- The end of a pressing rod: it pushes a plastic box down onto fresh glue.
- Rod: 14 mm shoulder with an M8 stud. The stud is 12 mm long; the first 2 mm are relieved.
- Force: up to 187 N, along the rod.
- The box lid has a flat middle 60 mm across. It must not be dented or scratched.
- Changed by hand when glue has soiled it.
- 200 a year.

A plastic lid wants a broad flat face without a sharp rim. I turn the pad from 6061-T6 bar, 48 mm across, so it stays on the lid's flat even if it lands 6 mm off centre. A 4 mm chamfer leaves a 40 mm face, and 187 N over 1,257 mm² is 0.15 MPa.

From its back the pad widens in a cone from 34 to 48 mm, which takes off metal that carries nothing. The 8 mm cylinder behind the chamfer gives fingers a grip.

The M8 thread is 14 mm deep for a 12 mm stud, so the pad seats on the rod's shoulder and not on the stud's end. The drill stops at 18 mm, which leaves 16 mm of solid metal behind the pressing face. It is anodised, so glue can be wiped off without wearing the surface.

CAD program (build123d, mm):

```python
"""Press pad."""

from build123d import *

PRESS_PAD = (48, 34)


def outline(points, plane=Plane.XZ):
    """A closed sketch through (u, v) or (u, v, corner radius)."""
    with BuildSketch(plane) as sketch:
        with BuildLine():
            Polyline(*[p[:2] for p in points], close=True)
        make_face()
        for u, v, radius in (p for p in points if len(p) > 2):
            fillet(sketch.vertices().sort_by_distance((u, v, 0))[0], radius)
    return sketch.sketch


r, length = PRESS_PAD[0] / 2, PRESS_PAD[1]
with BuildPart() as part:
    revolve(outline([(4, 0), (r - 9, 0), (r - 7, 2), (r, length - 12), (r, length - 4), (r - 4, length), (0, length), (0, 18), (3.375, 18), (3.375, 14), (4, 14)]), Axis.Z)

result = part.part
```
